Two chain stays hold up a toy's boom. Each is doubled round a small pulley at the boom's joint, which evens out the two strands.

- The pulley turns on a 2.5 mm pin, in a space 5.6 mm wide between the boom's side and a fixed wire hook.
- The chain has links of 0.6 mm wire, 2.7 mm wide and with a pitch of 4.9 mm. Every second link stands on edge.
- The hook's end reaches across the groove, with its inner side 6.3 mm from the pin's axis. A slack chain must not get out between hook and pulley.
- Pull: up to 2 N. Motion: slow and occasional, when the boom is reset by hand.
- It is in plain view, indoors.
- Yearly need: 60,000.

The groove follows from the chain. It is 4.2 mm wide at the rim, so a link lying flat, 2.7 mm wide, enters with room to spare. Its sides slope down to a floor 2.2 mm wide and 5.8 mm in diameter, which brings the chain to the middle. With an outside diameter of 11 mm, the groove is 2.6 mm deep and takes a link on edge almost wholly. The gap to the hook is then 0.8 mm. A flat link could slip through that, but its neighbours on edge, 2.7 mm high, can't.

The width is 5.4 mm, with 0.2 mm of side play, and the bore is 2.7 mm. Every surface is round about one axis, so the pulley is turned, drilled and grooved from bar. The bar is unleaded free-cutting steel, 11SMn30, with its lead certified below 0.01%. It cuts cleanly, and under so light a pull and such rare motion it runs well enough on the steel pin. Nickel plating finishes it and keeps rust off indoors.

C360 brass would cut cleanly too and run better on the pin. But it holds about 3% lead, and a child can touch this pulley. The US limit for children's products is 0.01%, and plating doesn't count as a cover.

The part in OpenSCAD (millimetres):

```openscad
// Stay pulley, of unleaded free-cutting steel 11SMn30, nickel plated.

$fn = 96;

JOINT_HOLE = 2.7;
PULLEY_D = 11;
PULLEY_CORE = 5.8;
PULLEY_W = 5.4;
PULLEY_RIM = 0.6;
PULLEY_FLARE = 1;

flange = [
    [JOINT_HOLE / 2, 0],
    [PULLEY_D / 2, 0],
    [PULLEY_D / 2, PULLEY_RIM],
    [PULLEY_CORE / 2, PULLEY_RIM + PULLEY_FLARE]
];

module pulley() {
    rotate_extrude()
        polygon(concat(
            flange,
            [for (i = [len(flange) - 1 : -1 : 0]) [flange[i][0], PULLEY_W - flange[i][1]]]
        ));
}

pulley();
```
